On the outside of a toy robot's left forearm, two screw wells open in a round flat seat 16.6 mm across. They need a dark, round ornament that hides them, can't turn, and can be prised off for a repair.

Take the centre of the seat as the datum, seen with the arm hanging. Both wells lie 2.6 mm toward the robot's front, one 4.5 mm above and one 4.5 mm below. They are 4.9 mm across at the seat and narrow very slightly with depth; the screw heads are more than 10 mm down. Toward the hand the flat runs on more than 6 mm past the seat's circle; elsewhere the forearm falls away from the seat's edge. Nothing limits the height outside, but children handle the arm all day, so there should be no edge to catch a fingernail. 100,000 a year are needed.

Two wells off the centre are all it takes to locate the disc and stop it turning, so it has two pegs of 4.75 mm that plug them. They reach 2.5 mm in, far short of the screw heads, and have chamfered tips. A spot of cement holds the disc and still lets a blade lift it.

It is moulded in black ABS, so no paint can wear off. At 16.4 mm it lies wholly on the seat, and a line of the seat 0.1 mm wide shows round it. A disc of 17.2 mm would hide the seat's round edge, but its overlap would be a ledge of 0.3 mm for a fingernail to hook under. The rim is only 1 mm high and slopes up from there. A sharp upper edge would still catch a nail, so it is rounded to a radius of 1 mm, which leaves only about 0.3 mm of the rim upright. Without a ledge a blade has nothing to lift by, so the rim has a notch in its underside, on the side toward the hand: 1.5 mm wide, 0.4 mm high and 1 mm deep. It takes the tip of a small screwdriver laid on the flat, and is too narrow for a fingernail.

Solid pegs would leave sink marks in the face, which is as little as 1.15 mm thick above them, where the rim slopes down over their outer sides. Each peg is therefore cored from its tip with a 3.5 mm hole, which leaves walls of at most 0.67 mm. That is 58% of the face, where about 60% is the usual limit; a 2.6 mm hole would leave walls of about 1.1 mm, nearly as thick as the face itself. A raised ring, a centre boss 2.8 mm high and three notches in the rim are decoration. The notches leave only 0.9 mm of the face, of which the pegs' walls would be 74%, so they lie at the lower rear, clear of both pegs. Sharp edges on the decoration would catch a fingernail too. The upper edges of the ring and the boss are therefore rounded to a radius of 0.5 mm, and the edge where the rim's slope drops into the groove round the ring to 0.4 mm. The three notches still have sharp edges. They are 0.6 mm wide, up to 0.7 mm deep and open at the rim, so a thin nail drawn round the disc can catch in them. As they are only decoration, they should be left out before the disc is made.

CAD program (CadQuery, mm):

```python
"""Left forearm disc."""

import math
import cadquery as cq

DRAFT = 0.75  # degrees, on bosses and ribs
WELL_D = 4.8
FOREARM_SCREWS = [(0, -25), (0, -34)]
DISC_AT = (2.6, -29.5)
DISC_D = 16.4  # it lies wholly on its seat, which is 16.6 across


def tan(degrees):
    return math.tan(math.radians(degrees))


def slab(width, length, z, start, end, draft=DRAFT):
    """A block along x, centred on y = 0 and z; it has this width and length at start, and widens toward end by the draft."""
    growth = 2 * abs(end - start) * tan(draft)
    return (
        cq.Workplane("YZ", origin=(start, 0, z))
        .rect(width, length)
        .workplane(offset=end - start)
        .rect(width + growth, length + growth)
        .loft(ruled=True)
    )


def make_left_forearm_disc():
    """Its two pegs plug the wells of the forearm's screws."""
    r = DISC_D / 2
    wells = [(y - DISC_AT[0], z - DISC_AT[1]) for y, z in FOREARM_SCREWS]

    # corners (radius, place along the axis, and a fillet radius if any)
    corners = [
        (0, 0), (r, 0), (r - 0.1, 1, 1), (5.7, 1.7, 0.4), (5.5, 1.3), (4.7, 1.3),
        (4.4, 2.3, 0.5), (2.8, 2.5, 0.5), (2.6, 2.1), (1.9, 2.1), (1.6, 2.8, 0.5), (0, 2.8),
    ]
    profile = cq.Sketch().polygon([corner[:2] for corner in corners + corners[:1]])
    for u, v, radius in [corner for corner in corners if len(corner) == 3]:
        # rounded, so that these edges don't catch a fingernail
        profile = profile.reset().vertices(cq.selectors.NearestToPointSelector((u, v, 0))).fillet(radius)
    disc = cq.Workplane("ZX").placeSketch(profile.reset()).revolve(360, (0, 0), (0, 1))

    pegs = (
        cq.Workplane("YZ", origin=(-2.5, 0, 0))
        .pushPoints(wells)
        .circle((WELL_D - 0.05) / 2)
        .extrude(2.8)
        .faces("<X")
        .edges()
        .chamfer(0.3)
    )
    hollows = (
        cq.Workplane("YZ", origin=(-2.6, 0, 0))
        .pushPoints(wells)
        .circle(3.5 / 2)
        .extrude(2.4, taper=1)
    )
    disc = disc.union(pegs).cut(hollows)

    # notches in the rim, clear of the pegs
    notch = slab(0.6, 3.1, r - 0.55, 0.9, 3, 3)
    for way in (200, 212, 224):
        disc = disc.cut(notch.rotate((0, 0, 0), (1, 0, 0), way))

    # notch for a screwdriver, on the side toward the hand
    return disc.cut(slab(1.5, 2, -r, 0.4, -1))


result = make_left_forearm_disc()
```
